Design the plate between the landing legs of a spraying quadcopter. It carries the lance and the supply hose, and should take later fittings too.

Datum: the plate's middle, on its underside; y rearward. Two cross tubes, 16 in diameter, lie beneath at y 332 and -332, axes 10.5 down, with M4 bolts at x ±80. On top, the lance's mount has M5 bolts at x ±50, y -147 and -115. The hose hangs from a U-bolt, M6 at x ±28, y 0, and pulls down with up to 255 N. Its inlet bracket hangs below on M5 bolts at x ±28, y 160.

A 12 mm hose runs on the centre line from y 135, 36 below, up to the lance's tail near y -70. When the lance tilts, its union, 25 across corners, dips to the plate's level from y -98 on.

It is wet in use. One per aircraft, 100 a year.

The hose pulls in the middle of a 664 mm span: 255 N x 664 / 4 = 42 N m, just where the hose's passage weakens the plate. A flat 3 mm sheet would sag about 50 mm. With both long edges folded down to 18 overall it sags under 3, and the lips see about 77 MPa. So this is a laser-cut, folded plate, 230 wide. 5052-H32 takes the 4 mm inside bend without cracking and resists the wet.

The lips stop at y ±305, because further out they would run into the cross tubes. Flat tabs, 204 wide, go on to ±341 over the tubes.

The slot is 30 wide and 162 long, from y -102 to 60. It clears the union's corners and lets the hose rise in an easy bend. Behind the middle, four rows of seven 5.5 holes, 40 apart, take the inlet bracket and later fittings. The laser cuts them in the same pass.

CAD program (OpenSCAD, mm):

```openscad
// Lance plate.

$fn = 96;
eps = 0.01;

ARM_Z = 515;
CLEAR = [[4, 4.5], [5, 5.5], [6, 6.6]];  // clearance holes
DECK_T = 2;
FRAME_H = 60;
LOW = ARM_Z - FRAME_H / 2;
UNDER = LOW - DECK_T;
SLEEVE_D = 46;
LEG_CORNER = [302, 442, SLEEVE_D / 2];  // where the lines of a leg and its skid meet
LEG_TOP = [162, 172, UNDER];
BRACE_Z = 210;
LEG_WAY = LEG_TOP - LEG_CORNER;
BRACE_AT = LEG_CORNER + LEG_WAY * ((BRACE_Z - LEG_CORNER[2]) / LEG_WAY[2]);
CRADLE_X = 80;
PLATE_W = 230;
PLATE_T = 3;
PLATE_LIP = 18;
PLATE_BEND_R = 4;
PLATE_LIP_Y = 305;
PLATE_END_Y = 341;
PLATE_TAB_W = 204;
PLATE_TAB_R = 8;
PLATE_ROWS_X = [28, 70];  // rows of holes for fittings
PLATE_ROWS_Y = [40:40:280];
HANGER_X = PLATE_ROWS_X[0];
HOSE_SLOT_Y = -21;
HOSE_SLOT_L = 162;
HOSE_SLOT_W = 30;
STAND_Y = -131;
STAND_SCREWS = [for (x = [-50, 50], y = [-16, 16]) [x, y]];

PLATE_SCREWS = [for (s = [-1, 1], x = [-CRADLE_X, CRADLE_X]) [x, s * BRACE_AT[1]]];
PLATE_HOLES = [
    [4, PLATE_SCREWS],
    [6, [[-HANGER_X, 0], [HANGER_X, 0]]],
    [5, concat(
        [for (p = STAND_SCREWS) [p[0], STAND_Y + p[1]]],
        [for (s = [-1, 1], x = PLATE_ROWS_X, y = PLATE_ROWS_Y) [s * x, y]]
    )]
];

half = PLATE_W / 2;
outer = PLATE_BEND_R + PLATE_T;

module rounded_rect(w, h, r) {
    offset(r = r) square([w - 2 * r, h - 2 * r], center = true);
}

module channel() {
    difference() {
        intersection() {
            translate([0, PLATE_T - PLATE_LIP]) rounded_rect(PLATE_W, 2 * PLATE_LIP, outer);
            translate([-half, PLATE_T - PLATE_LIP]) square([PLATE_W, PLATE_LIP]);
        }
        translate([0, -PLATE_LIP])
            rounded_rect(2 * (half - PLATE_T), 2 * PLATE_LIP, PLATE_BEND_R);
    }
}

module hose_slot() {
    reach = (HOSE_SLOT_L - HOSE_SLOT_W) / 2;
    hull()
        for (s = [-1, 1])
            translate([0, HOSE_SLOT_Y + s * reach]) circle(d = HOSE_SLOT_W);
}

module holes() {
    for (group = PLATE_HOLES, spot = group[1])
        translate(spot) circle(d = lookup(group[0], CLEAR));
}

// aluminium with folded edges
module plate() {
    difference() {
        union() {
            rotate([90, 0, 0])
                linear_extrude(height = 2 * PLATE_LIP_Y, center = true) channel();
            linear_extrude(height = PLATE_T)
                rounded_rect(PLATE_TAB_W, 2 * PLATE_END_Y, PLATE_TAB_R);
        }
        translate([0, 0, -eps])
            linear_extrude(height = PLATE_T + 2 * eps) {
                hose_slot();
                holes();
            }
    }
}

plate();
```
